An adjustable stop sleeve, threaded M18x1, passes through an anodised aluminium cover. Design the nut that locks it with 7 kN.

With the cover's outer face as datum, there is a round seat 19 mm across and 2 mm deep about the sleeve, holding an O-ring. The nut has to close that seat against 6 bar. The sleeve's thread continues to 13.4 mm above the face, where a hexagon for a second wrench begins; leave it free. Counterbores for the cover's screws come within 15 mm of the sleeve's axis. The next sleeve is 41 mm away. Coolant splashes here, and users loosen the nut to reset the stop. 3,000 a year.

A standard nut would press on a narrow ring round the O-ring seat, so this one has a flange, 29 mm across and 2 mm thick. Outside the 19 mm seat it bears on about 350 mm² of aluminium, and 7 kN makes 20 MPa. It also stays half a millimetre clear of the counterbores. The flat face closes the O-ring's seat, so no washer is needed.

The hexagon is 24 mm across flats and leaves 3 mm of wall outside the M18x1 thread. At 11.5 mm in all, the nut stops short of the sleeve's own hexagon, and both wrenches fit at once.

The load is moderate and the thread long, so free-cutting steel does. The nut is turned and tapped from bar, the hexagon milled, and the whole blackened.

CAD program (CadQuery, mm):

```python
"""Sleeve nut. Flanged lock nut of a stop sleeve; its face closes the O-ring seat."""

import math
import cadquery as cq

BREAK = 0.3  # broken edge, least lead-in
SLEEVE_M = 18
BIG_NUT_AF, BIG_NUT_L, BIG_NUT_FLANGE = 24, 11.5, (29, 2)


def section(*points):
    """Half section about z, from (radius, z) corners."""
    return cq.Workplane("XZ").polyline(points).close()


def around_hexagon(af, z):
    """What is milled away round a hexagon."""
    return (
        cq.Workplane("XY", origin=(0, 0, z))
        .circle(af)
        .polygon(6, af / math.cos(math.radians(30)))
    )


def corner_d(af):
    """Turned size of a hexagon: its corners are just topped."""
    return round(1.13 * af, 1)


def crown(af):
    """Height of the 30 degree chamfer on a hexagon."""
    return (corner_d(af) - af + BREAK) / 2 * math.tan(math.radians(30))


flange, flange_t = BIG_NUT_FLANGE[0] / 2, BIG_NUT_FLANGE[1]
corner = corner_d(BIG_NUT_AF) / 2
nut = section(
    (SLEEVE_M / 2, 0),
    (flange - BREAK, 0),
    (flange, BREAK),
    (flange, flange_t - BREAK),
    (flange - BREAK, flange_t),
    (corner, flange_t),
    (corner, BIG_NUT_L - crown(BIG_NUT_AF)),
    ((BIG_NUT_AF - BREAK) / 2, BIG_NUT_L),
    (SLEEVE_M / 2, BIG_NUT_L),
).revolve(360, (0, 0, 0), (0, 1, 0))
nut = nut.cut(around_hexagon(BIG_NUT_AF, flange_t).extrude(BIG_NUT_L - flange_t))

result = nut
```
